Each wrist motor of a robot hangs from a plate that also sets its belt's tension. Datum: the machined deck under the plate, with the motor's axis in mid-position as origin and x along the belt; mm.

What it must do:
- Hold a servo motor below it: flange 80 square, pilot 70 × 5, four 6.6 holes on a 90 circle at 45°
- Sit on a deck pad 140 × 104, with M6 threads at (±54, ±30) and a window 86 × 116 for the motor
- Let the motor move ±3 along x, then hold it there
- Give a spring gauge something to pull on while the screws are tightened
- Stay, with its screw heads, below the pulley, which starts 19 above the deck
- Bear a belt pull of up to 600 N, 37 above the deck
- Dry belt room with some dust
- 600 a year

Nothing here needs depth, only an accurate outline and holes, so the plate is laser-cut from 8 mm S235, tapped and zinc plated.

It measures 132 × 96. With 3 mm of travel each way it covers 138 of the 140 pad. The motor's flange, though, has only (86 − 80) / 2 = 3 mm each side in the deck's window, which is left as cast, so a rough or shifted edge cuts the travel short. The forearm's designer is therefore asked for a window 90 wide. That gives (90 − 80) / 2 = 5 mm each side, 2 more than the travel, and leaves 54 − 3 − 45 = 6 mm of metal beside the deck's threads. Four slots, 6.6 wide with 6 between their end centres, lie along the belt. Even at 5 kN per screw, friction holds 4 × 5 × 0.15 = 3 kN against the belt's 0.6.

The motor's screws come from below into M6 threads through the full 8 mm, so no nuts stand up under the pulley. The plate leaves 11 mm for the clamping screws' heads and washers. The centre hole is 70.5, which places the motor by its pilot. The spring gauge pulls at x = −55, on the belt's line. The pad lies right under the plate there, so a hook can't pass through a plain eye, and the hole is an M6 thread like the motor's. An M6 × 12 screw, turned 7 mm in, leaves 5 mm under its head for the hook, and comes out once the belt is tight.

The model, in FreeCAD, shows the plate without the deck:

```python
"""Motor plate."""

import math
import FreeCAD as App
import Part
from FreeCAD import Vector

CLEAR = {3: 3.4, 4: 4.5, 5: 5.5, 6: 6.6, 8: 9, 10: 11, 12: 13.5, 16: 17.5, 20: 22}
Z = Vector(0, 0, 1)


def polar(radius, degrees):
    return radius * math.cos(math.radians(degrees)), radius * math.sin(math.radians(degrees))


def circle_of(pcd, count, first=0.0):
    return [polar(pcd / 2, first + 360 * k / count) for k in range(count)]


def corners(x, y):
    return [(x, y), (-x, y), (-x, -y), (x, -y)]


# AC servo motor 400 V 1 kW 3.2 N m, flange 80, with 24 V brake, thermistor and absolute encoder
WRIST_MOTOR = {"pilot": 70, "pcd": 90, "screw": 6}


def motor_spots(motor):
    return circle_of(motor["pcd"], 4, 45)


PLATE = (132, 96)
PLATE_T = 8
PLATE_BOLT = (54, 30)
PLATE_SLOT = 6
PLATE_PULL = (-55, 0)  # a spring gauge pulls on a screw here while the clamping screws are tightened


def slot(x, y, length, width, height):
    """A slot along X, centred on (x, y); length is between the centres of its ends."""
    a, r = length / 2, width / 2
    outline = [
        Part.LineSegment(Vector(x - a, y - r, 0), Vector(x + a, y - r, 0)),
        Part.Arc(Vector(x + a, y - r, 0), Vector(x + a + r, y, 0), Vector(x + a, y + r, 0)),
        Part.LineSegment(Vector(x + a, y + r, 0), Vector(x - a, y + r, 0)),
        Part.Arc(Vector(x - a, y + r, 0), Vector(x - a - r, y, 0), Vector(x - a, y - r, 0)),
    ]
    wire = Part.Wire([edge.toShape() for edge in outline])
    return Part.Face(wire).extrude(Z * height)


# tapped through, modelled at the thread's nominal diameter
PLATE_HOLES = [*motor_spots(WRIST_MOTOR), PLATE_PULL]


plate = Part.makeBox(*PLATE, PLATE_T, Vector(-PLATE[0] / 2, -PLATE[1] / 2, 0))
plate = plate.makeFillet(10, [e for e in plate.Edges if e.BoundBox.ZLength > PLATE_T / 2])

cuts = [Part.makeCylinder(WRIST_MOTOR["pilot"] / 2 + 0.25, PLATE_T)]
# slots to tension the belt
cuts += [slot(x, y, PLATE_SLOT, CLEAR[6], PLATE_T) for x, y in corners(*PLATE_BOLT)]
cuts += [Part.makeCylinder(WRIST_MOTOR["screw"] / 2, PLATE_T + 4, Vector(x, y, -2)) for x, y in PLATE_HOLES]

result = plate.cut(cuts)
Part.show(result)
```
